A mowing robot feels its way with a bar across its front, which swings back when it touches something and stops the machine. Please design the bar itself.

It is held by two arms at 268 either side of the middle, which meet it squarely from behind. It should cover the front over both tyres, which span 590 to 760 from the middle. At the end of the swing the tread comes within 28 of the bar's axis, with more room at the tyre's outer shoulder.

Touching it takes 30 N, rising to about 50 N at the end of the swing, and that may act at the very tip. Harder knocks happen when people drive by remote control. A light bar trips more easily.

It works among trunks, twigs and rain. One per robot, 40 a year.

A round tube is light for its stiffness and has no edge towards a person. I take 21.3 × 2.6 tube in S355, bent and powder-coated after welding.

A push at the tip acts 490 outside the arm: 50 N × 0.49 m = 24.5 N m. The tube's section modulus is 639 mm³, so the stress is 38 MPa. It starts to bend for good at about 460 N at the tip, which leaves room for harder knocks.

The straight part runs to 717 each side. From there each end turns back by 28 over the last 41 of width, round a bend of 40 radius. No open end then faces a trunk or twig that slides past. The turned ends lie behind the bar's line only where the tyre's shoulder falls away, so they stay clear at full swing.

The part in CadQuery (millimetres):

```python
"""Bumper bar."""

import math
import cadquery as cq

BUMPER_TUBE = 21.3
BUMPER_HALF = 738
BUMPER_BEND = 40
BUMPER_WALL = 2.6
BUMPER_RETURN = (20, 28)

end_x, end_y = BUMPER_HALF + BUMPER_RETURN[0], BUMPER_RETURN[1]

# The bends start and end this far from the corners of the path
angle = math.atan2(BUMPER_RETURN[1], BUMPER_RETURN[0])
setback = BUMPER_BEND * math.tan(angle / 2)
inner_x = BUMPER_HALF - setback
outer_x, outer_y = BUMPER_HALF + setback * math.cos(angle), setback * math.sin(angle)

path = (
    cq.Workplane("XY")
    .moveTo(-end_x, end_y)
    .lineTo(-outer_x, outer_y)
    .tangentArcPoint((-inner_x, 0), relative=False)
    .lineTo(inner_x, 0)
    .tangentArcPoint((outer_x, outer_y), relative=False)
    .lineTo(end_x, end_y)
)

section = cq.Plane(
    origin=(-end_x, end_y, 0),
    xDir=(0, 0, 1),
    normal=(BUMPER_RETURN[0], -BUMPER_RETURN[1], 0),
)

result = (
    cq.Workplane(section)
    .circle(BUMPER_TUBE / 2)
    .circle(BUMPER_TUBE / 2 - BUMPER_WALL)
    .sweep(path)
)
```
